Two unused drive cells at the front of a server need closing, while cooling air still has to come through. The part is fitted by hand without tools.

The opening lies between two upright sheets, 0.8 mm thick, with 159.2 mm between their faces. Below is a shelf, and 19.7 mm above it is the trim. A third upright in the middle ends flush with the mouth of the cage, so nothing there may reach behind that plane. The shelf ends flush with the mouth too. Drive carriers alongside and below stand 7 mm in front of the mouth; the tops of those below are 1.4 mm under the shelf's upper face.

The two outer uprights already have windows for carrier latches: 9 mm high, centred 9.6 mm above the shelf, from 2.5 to 8.5 mm behind the mouth. These may be used.

Plastic must be flame class V-0. One per server, 200,000 a year.

The blank is a shallow shell in PC-ABS V0, 158.9 x 19.2 mm and 7 mm deep, so its face is level with the carriers. Walls are 1.4 mm with 0.5° draft.

It snaps into the existing windows by a barbed tongue at each end, so it needs no screws. The tongues are the only features behind the mouth, which keeps it clear of the middle upright. Each is 8.6 mm wide in a 9 mm window. They alone carry the blank's height, as the shell stands in front of the shelf, not on it. Tongues 6 mm wide would leave 1.5 mm of play up and down, and the blank would sink 1.4 mm onto the carriers below. At 8.6 mm it sinks only 0.2 mm and stays 1.2 mm clear of them. The barb catches 0.55 mm behind the sheet, with 0.3 mm of play.

Slits beside each tongue run up the end wall to the front, making the spring about 8.4 mm long. Strain on fitting is 1.5 x 1.4 x 0.55 / 8.4² = 1.6 %, which this plastic takes for an occasional snap. Without the slits the stiff end wall would have to bend.

The front has 78 holes of 4.4 x 3.4 mm with 1.4 mm webs, 38 % of its area.

The model, in CadQuery:

```python
"""Media blank. Z = 0 is the mouth of the cage and +Z points out of it; X runs along the opening.
Y = 0 is the blank's mid-height, 9.6 mm above the shelf."""

import cadquery as cq

S = 0.8
DRAFT = 0.5
BAY_PITCH = 80
CARRIER_H = 19.2
FACE = 7
CATCH_Y = -2.5
CATCH_PLAY = 0.3
BEZEL_WALL = 1.4
TONGUE_W = 8.6  # in windows 9 high, which alone carry the blank's height
MEDIA_L = 2 * BAY_PITCH - S - 0.3
SIDES = (-1, 1)


def outline(length, width, r):
    return cq.Sketch().rect(length, width).vertices().fillet(r)


def bezel_slits(length):
    """They free each tongue up to the front wall."""
    return (
        cq.Workplane("XY")
        .rarray(length - 2.6, TONGUE_W + 2.5, 2, 2)
        .rect(3, 2.5)
        .extrude(FACE - BEZEL_WALL, taper=DRAFT)
    )


def bezel(length, width):
    """A shell that snaps into the cage's mouth by a barbed tongue at each end."""
    end, wall, catch = length / 2, BEZEL_WALL, CATCH_Y - CATCH_PLAY
    shell = (
        cq.Workplane("XY")
        .placeSketch(outline(length, width, 2))
        .extrude(FACE, taper=DRAFT)
    )
    cavity = (
        cq.Workplane("XY")
        .placeSketch(outline(length - 2 * wall, width - 2 * wall, 2 - wall))
        .extrude(FACE - wall, taper=DRAFT)
    )
    shell = shell.cut(cavity)
    for s in SIDES:
        points = [
            (end, 0),
            (end, catch),
            (end + 0.7, catch),
            (end + 0.7, catch - 0.8),
            (end - 0.2, -8),
            (end - 1.1, -8),
            (end - wall, 0),
        ]
        tongue = (
            cq.Workplane("XZ")
            .polyline([(s * x, z) for x, z in points])
            .close()
            .extrude(TONGUE_W / 2, both=True)
        )
        shell = shell.union(tongue)
    return shell.cut(bezel_slits(length))


vents = (
    cq.Workplane("XY", origin=(0, 0, FACE))
    .rarray(5.8, 4.8, 26, 3)
    .rect(4.4, 3.4)
    .extrude(-2)
)
blank = bezel(MEDIA_L, CARRIER_H).cut(vents)

result = blank
```
